This upright carries one wheel drive of an outdoor robot; 120 are needed a year. Take the axle's centre and the inner face as datum. A gearhead meets that face with a 40 mm pilot 3 mm long and four M5 threads on a 52 mm circle. On the outer face, 16 mm away, sits a bearing housing with a 62 mm pilot 2.7 mm long, a 96 mm flange and four M6 screws on an 82 mm circle; it locates on its flange, and it must come off first to free the gearhead. The housing's inner bearing, 35 x 55 x 10 mm, ends 13 mm from the datum face; the bracket backs its outer ring and must clear the inner one, which turns. The floor plate lies 58 mm below the axle, with M8 holes at 0 and ±43 mm and 3 mm dowels at ±16 mm. A tie plate crosses 56 mm above, with M6 screws at ±20 mm. The wheel's load, 1,620 N on a bump, acts 94 mm outboard of the datum face, and the drive peaks at 45 Nm. A greased coupling turns inside.

The bracket must line up a gearhead and a wheel bearing, so both seats are bored in one set-up from 16 mm 6061-T6 plate. The gearhead's bore is 40.02 mm. The housing's recess is 3 mm deep against a 2.7 mm pilot, so the housing seats on its flange alone.

The gearhead's screws enter from the outer face, in counterbores 8.5 mm deep. Their 5 mm heads end 0.5 mm below the recess's floor, so the housing covers them and its removal bares them.

Floor and tie hold the plate at both ends when both wheels of an axle hit a bump together. The bump gives 1,620 N x 86 mm = 139 Nm at mid-thickness, of which 58/114, or 71 Nm, bends the longer part. Beside the recess 48 mm of width is left, and the stress is about 35 MPa, far below yield. When one wheel hits it alone, the tie can only lean on the opposite bracket. Even if the lower part then takes the whole 139 Nm, the stress is about 68 MPa, still far below yield.

The plate is 110 mm wide, which takes the outer M8 threads at ±43 mm. A 5.5 mm hole from one edge lets out the coupling's old grease.

CAD program (CadQuery, mm):

```python
"""Drive bracket. Gearhead on the inner face, bearing housing on the outer; x is up"""

import cadquery as cq

PITCH = {3: 0.5, 4: 0.7, 5: 0.8, 6: 1, 8: 1.25}
CLEARANCE = {3: 3.4, 4: 4.5, 5: 5.5, 6: 6.6, 8: 9}
LEAD_IN = 0.5
TYRE_R = 151
AXLE_Z = TYRE_R
BRACKET_T = 16
BRACKET_W = 110
BRACKET_TOP = 207
BRACKET_SCREWS, BRACKET_DOWELS, TIE_SCREWS = (-43, 0, 43), (-16, 16), (-20, 20)
HOUSING_CIRCLE = 82
HOUSING_PILOT_D = 62
PILOT_RECESS = 3
CUP_BEARING = (35, 55, 10)
REDUCER_CIRCLE = 52
REDUCER_PILOT_D = 40
FLOOR_Z = 93


def tap(face, d, depth, spots):
    """Blind threads, with the core hole two pitches deeper."""
    return face.pushPoints(spots).cboreHole(d - PITCH[d], d, depth, depth + 2 * PITCH[d])


foot, top = FLOOR_Z - AXLE_Z, BRACKET_TOP - AXLE_Z
part = (
    cq.Workplane("XY")
    .box(top - foot, BRACKET_W, BRACKET_T, centered=(False, True, False))
    .translate((foot, 0, 0))
    .edges("|Z and >X")
    .chamfer(5)
)

# Fitting bores, with their lead-in.
part = part.faces(">Z").workplane(origin=(0, 0, 0)).hole(REDUCER_PILOT_D + 0.02, BRACKET_T)
part = part.faces("<Z").edges("%CIRCLE").chamfer(LEAD_IN)
part = part.faces(">Z").workplane(origin=(0, 0, 0)).hole(HOUSING_PILOT_D, PILOT_RECESS)
part = part.faces(">Z").edges("%CIRCLE").chamfer(LEAD_IN)

part = (
    part.faces(">Z")
    .workplane(origin=(0, 0, 0))
    .hole(CUP_BEARING[1] - 6, PILOT_RECESS + 1)  # clears the bearing's inner ring
    .polarArray(REDUCER_CIRCLE / 2, 0, 360, 4)
    .cboreHole(CLEARANCE[5], 9, PILOT_RECESS + 5.5, BRACKET_T)
    .polarArray(HOUSING_CIRCLE / 2, 45, 360, 4)
    .hole(6, BRACKET_T)
)

foot_face = part.faces("<X").workplane(origin=(0, 0, BRACKET_T / 2))
part = (
    tap(foot_face, 8, 17, [(y, 0) for y in BRACKET_SCREWS])
    .pushPoints([(y, 0) for y in BRACKET_DOWELS])
    .hole(3.02, 10)
)

top_face = part.faces(">X").workplane(origin=(0, 0, BRACKET_T / 2))
part = tap(top_face, 6, 12, [(y, 0) for y in TIE_SCREWS])

# lets out the coupling's old grease
part = part.faces(">Y").workplane(origin=(-12, 0, BRACKET_T / 2)).hole(5.5, BRACKET_W / 2)

result = part
```
